- Task: close the underside of a micro RC servo, shelter the motor and let the lead out.
- Datum: x from the lead end, y from mid-plane, z from the seam with the case above; mm.
- Case above: outline 14 × 6.2, holes of 0.7 at (0.8, −2.3) and (13.2, 2.3).
- A springy tongue of that case, 1.7 wide, hangs at the lead end to z −3.1. Its barb stands out 0.4, top face z −2.35.
- Motor: 4.0 diameter, axis (10.5, 0), tail z −7.0, glued in above; a 0.3 wire rises on either side along x, the one away from the lead at (12.7, −1.25). Its pinion stays in mesh if it sinks 0.2.
- Board: 7.2 × 5 from x 1.2, underside z −1.4, its two corners at the lead end cut off by 1.9 × 1.3. Four 0.6 pegs of the case above grip it at (2.1, ±2.15) and (8.7, ±2.15), tips z −1.8.
- Lead: three 0.6 cores abreast, z −3.55 to −2.95.
- Screws, 0.8: one from above at (0.8, 2.3), tip z −2.3; one from below at (13.2, −2.3), head seat z −4.0.
- Room: 6.4 across, down to z −9.8.
- 200,000 a year.

Only the motor needs depth. The box stops at z −4.0, and a barrel with a wire channel on either side goes on to z −8.3, which saves plastic.

PA6 is moulded here in walls of about 0.4 to 0.5 mm. The barrel's bore is 4.2 mm just below its funnel and still 0.07 mm clear all round at the motor's tail: the case above locates the motor, and a second tight fit would fight it. A funnel leads can and wires in. Two stops stand 0.2 mm under the tail, so the pinion stays in mesh if the glue lets go.

At the lead end a raised shield covers the tongue. The barb catches in its window with 0.15 mm of play, and the cores leave below. Window and wire slot are shut-offs between the mould halves, so no slide is needed.

Ledges 0.1 mm under the board keep it from dropping. One corner passes a screw, the opposite one takes the thread, and pegs fill the other two.

The model, in build123d:

```python
"""Bottom cover. Here z counts up from the underside of the motor housing; the seam, the brief's zero, is at 8.3."""

import math
from build123d import *

PUSH = 0.01
LENGTH, THICK, CORNER = 14.0, 6.2, 0.5
WALL, INSIDE_R = 0.5, 0.15
DRAFT = 0.5
Z_BOX = 4.3
Z_LOW_SEAM = 8.3
SEAM_BREAK = 0.12
LEAD_IN = 0.15
Z_FLOOR = Z_BOX + WALL
POST_INSET, POST_R = 0.8, 0.8
POST_Y = THICK / 2 - POST_INSET
TOP_SCREW_AT, BOTTOM_SCREW_AT = (POST_INSET, POST_Y), (LENGTH - POST_INSET, -POST_Y)
PEGS_AT = [(POST_INSET, -POST_Y), (LENGTH - POST_INSET, POST_Y)]
POST_HOLE, PEG_HOLE, PEG_H = 0.9, 0.7, 1.8  # the pegs enter before the board does
Z_LEDGE = 20.0
Z_DECK = 12.1
FOOT_X, FOOT_L, FOOT_W, FOOT_CORNER = 10.6, 5.6, 2.9, 0.2
BOX_EDGE_R, FOOT_EDGE_R = 0.25, 0.12
BARREL_D = 5.05
FOOT_WALL, FOOT_FLOOR, BARREL_BORE = 0.42, 0.5, 4.2  # 0.07 clear all round the motor's tail
FUNNEL, FUNNEL_DEEP = 0.25, 0.35
MOTOR_STOP_W, MOTOR_STOP_Y = 0.8, 1.5
SLOT_X, SLOT_W, SLOT_DEEP, Z_SLOT, SLOT_R = 12.65, 0.5, 0.75, 0.7, 0.2
SHIELD_W, SHIELD_OUT, SHIELD_R, Z_SHIELD_FOOT = 2.8, 0.5, 0.2, 4.55
WINDOW_W = 1.9
Z_WINDOW = 6.1
LATCH_PLAY = 0.05
Z_EXIT, EXIT_L = 4.75, 1.3
TIER_GAP = 0.2
END_PLAY = 0.1
MOTOR_AT = (10.5, 0)
MOTOR_L = 10.0
Z_MOTOR = Z_DECK - 0.8
Z_BOARD = 6.9
BOARD_PLAY = 0.1
RIBS_X, RIB_W, RIB_Y = (3.3, 7.4), 0.7, 2.15
SCREW_L = 14.0
SCREW_PILOT = 0.64
SCREW_TIP_ROOM = 0.55
UP = (Align.CENTER, Align.CENTER, Align.MIN)
DOWN = (Align.CENTER, Align.CENTER, Align.MAX)
FROM_X = (Align.MIN, Align.CENTER)


def level(z):
    return Plane.XY.offset(z)


def hanging(z):
    """A level whose normal points down."""
    return Plane((0, 0, z), x_dir=(1, 0, 0), z_dir=(0, 0, -1))


def case_outline(plane, inset=0.0):
    with BuildSketch(plane) as outline:
        with Locations((LENGTH / 2, 0)):
            RectangleRounded(LENGTH - 2 * inset, THICK - 2 * inset, CORNER)
    return outline.sketch


def room_outline(plane, inset=WALL):
    """The inside of a tier, between its four corner posts."""
    with BuildSketch(plane) as outline:
        with Locations((LENGTH / 2, 0)):
            Rectangle(LENGTH - 2 * inset, THICK - 2 * inset)
        with Locations(TOP_SCREW_AT, BOTTOM_SCREW_AT, *PEGS_AT):
            Circle(POST_R, mode=Mode.SUBTRACT)
        fillet(outline.vertices(), INSIDE_R)
    return outline.sketch


def foot_outline(plane, barrel_d, inset=0.0):
    """The motor housing: a barrel with a wire channel on either side."""
    with BuildSketch(plane) as outline:
        with Locations((FOOT_X, 0)):
            Rectangle(FOOT_L - 2 * inset, FOOT_W - 2 * inset)
        with Locations(MOTOR_AT):
            Circle(barrel_d / 2)
        corners = [v for v in outline.vertices() if abs(v.Y) > WALL]
        fillet(corners, INSIDE_R if inset else FOOT_CORNER)
    return outline.sketch


def foot_slot():
    """The slot in the outer wire channel's near wall, which runs on up through the floor."""
    with BuildPart() as slot:
        with BuildSketch(hanging(Z_FLOOR)):
            with Locations((SLOT_X, FOOT_W / 2 + END_PLAY)):
                Rectangle(SLOT_W, SLOT_DEEP, align=(Align.CENTER, Align.MAX))
        extrude(amount=Z_FLOOR - Z_SLOT, taper=DRAFT)
        fillet(slot.edges().group_by(Axis.Z)[0].filter_by(Axis.Y), SLOT_R)
    return slot.part


with BuildPart() as cover:
    extrude(case_outline(hanging(Z_LOW_SEAM)), Z_LOW_SEAM - Z_BOX, taper=DRAFT)
    fillet(cover.edges().group_by(Axis.Z)[0], BOX_EDGE_R)
    extrude(foot_outline(hanging(Z_BOX), BARREL_D), Z_BOX, taper=DRAFT)
    fillet(cover.edges().group_by(Axis.Z)[0], FOOT_EDGE_R)
    extrude(room_outline(hanging(Z_LOW_SEAM)), Z_LOW_SEAM - Z_FLOOR, taper=DRAFT, mode=Mode.SUBTRACT)
    chamfer(cover.faces().sort_by(Axis.Z)[-1].inner_wires()[0].edges(), SEAM_BREAK)
    extrude(foot_outline(hanging(Z_FLOOR), BARREL_BORE, FOOT_WALL), Z_FLOOR - FOOT_FLOOR, taper=DRAFT, mode=Mode.SUBTRACT)
    # A funnel leads the motor into the barrel and its wires into the channels
    with Locations((*MOTOR_AT, Z_FLOOR)):
        Cone(BARREL_BORE / 2 - FUNNEL, BARREL_BORE / 2 + FUNNEL, 2 * FUNNEL_DEEP, align=DOWN, mode=Mode.SUBTRACT)
    with BuildSketch(hanging(Z_FLOOR)):
        with Locations((FOOT_X, 0)):
            RectangleRounded(FOOT_L - 2 * (FOOT_WALL - FUNNEL), FOOT_W - 2 * (FOOT_WALL - FUNNEL), FUNNEL + 2 * INSIDE_R)
    extrude(amount=FUNNEL_DEEP + END_PLAY, taper=math.degrees(math.atan2(FUNNEL, FUNNEL_DEEP)), mode=Mode.SUBTRACT)
    add(foot_slot(), mode=Mode.SUBTRACT)
    # Stops under the motor's rim keep it in mesh and off its wires, should the glue let go
    with BuildSketch(level(FOOT_FLOOR)):
        with Locations((MOTOR_AT[0], MOTOR_STOP_Y)):
            Rectangle(MOTOR_STOP_W, MOTOR_STOP_W, align=(Align.CENTER, Align.MIN))
        mirror(about=Plane.XZ)
    extrude(amount=Z_MOTOR - MOTOR_L - TIER_GAP - FOOT_FLOOR)
    # Shield over the latch, with the window through which the lead leaves
    with BuildSketch(hanging(Z_LOW_SEAM)):
        with Locations((-SHIELD_OUT, 0)):
            RectangleRounded(SHIELD_OUT + 2 * SHIELD_R, SHIELD_W, SHIELD_R, align=FROM_X)
    extrude(amount=Z_LOW_SEAM - Z_SHIELD_FOOT, taper=DRAFT)
    with Locations((-LATCH_PLAY, 0, Z_EXIT)):
        Box(EXIT_L, WINDOW_W, Z_WINDOW - Z_EXIT, align=(Align.MIN, Align.CENTER, Align.MIN), mode=Mode.SUBTRACT)
    with Locations((-LATCH_PLAY, 0, Z_WINDOW)):
        Box(EXIT_L, WINDOW_W, Z_LOW_SEAM - Z_WINDOW, align=(Align.MIN, Align.CENTER, Align.MIN), mode=Mode.SUBTRACT)
        Box(SHIELD_OUT, WINDOW_W, Z_WINDOW - Z_BOX, align=(Align.MAX, Align.CENTER, Align.MAX), mode=Mode.SUBTRACT)
    # The shield's rim leads the barb in
    with BuildSketch(Plane.XZ):
        Polygon((-LATCH_PLAY, Z_LOW_SEAM), (-LATCH_PLAY - LEAD_IN, Z_LOW_SEAM), (-LATCH_PLAY, Z_LOW_SEAM - 2 * LEAD_IN), align=None)
    extrude(amount=WINDOW_W / 2, both=True, mode=Mode.SUBTRACT)
    # Ledges that keep the board between its pegs
    with BuildSketch(level(Z_FLOOR)):
        with Locations(*[(x, RIB_Y) for x in RIBS_X]):
            Rectangle(RIB_W, RIB_W, align=(Align.CENTER, Align.MIN))
        mirror(about=Plane.XZ)
    extrude(amount=Z_BOARD - BOARD_PLAY - Z_FLOOR)
    # One screw passes, the other bites; pegs in the two other corners
    with Locations((*BOTTOM_SCREW_AT, Z_LOW_SEAM)):
        Cylinder(POST_HOLE / 2, Z_LOW_SEAM - Z_BOX, align=DOWN, mode=Mode.SUBTRACT)
    with Locations((*TOP_SCREW_AT, Z_LOW_SEAM)):
        Cylinder(SCREW_PILOT / 2, Z_LOW_SEAM - Z_LEDGE + SCREW_L + SCREW_TIP_ROOM, align=DOWN, mode=Mode.SUBTRACT)
    with Locations(*[(*at, Z_LOW_SEAM) for at in PEGS_AT]):
        Cylinder((PEG_HOLE + PUSH) / 2, PEG_H, align=UP)
    chamfer(cover.edges().group_by(Axis.Z)[-1], LEAD_IN)

result = cover.part
```
